Design the swinging stop that lets a robot's turret turn 180° each way and then halts it. It hangs at the turret's rear from a shoulder screw of 19.98 mm, with 20.8 mm between the turret's face and the screw's head. Distances count down from that pivot. From 114 to 150 mm the dog swings between two cast jaws, 25 mm deep, whose flanks lean outward at 26°; carried up to pivot height, they would stand 24.5 mm either side of centre. A lobe on the fixed base, 77 mm wide, has its top at 165 mm and pushes the dog against a jaw. The base's cable duct passes below at 215 mm. The joint's peak torque of 12,000 N m acts at a radius of 382 mm. It works without grease, in glass dust, and 400 a year are needed.

The stop force is 12,000 / 0.382 = 31 kN. To spare the pivot screw, the dog should be squeezed between lobe and jaw.

Its width of 44 mm does this. With 22 / cos 26° = 24.5 mm, its flank lies flat on the leaning jaw. The lobe's top edge then meets the other flank 173 mm along the dog, and the jaw backs it from 138 to 178 mm. The force goes straight across.

The dog reaches 205 mm below the pivot, 10 mm clear of the duct. Swung out, its loaded corner still hangs about 27 mm below the lobe's top.

A flat plate of S355, 20 mm thick, is enough, and leaves 0.8 mm of play under the screw's head. It is laser-cut with 6 mm corners, and the pivot hole is drilled to 20.2 mm so that it swings freely with dust about.

The part in CadQuery (millimetres):

```python
"""J1 dog."""

import cadquery as cq

DOG = 20
DOG_WIDTH = 44
DOG_LENGTH = 205

result = (
    cq.Workplane("XY")
    .moveTo(0, (DOG_LENGTH - 26) / 2)
    .rect(DOG_WIDTH, DOG_LENGTH + 26)
    .extrude(DOG)
    .edges("|Z")
    .fillet(6)
    .faces(">Z")
    .workplane(origin=(0, 0, DOG))
    .hole(20.2)
)
```
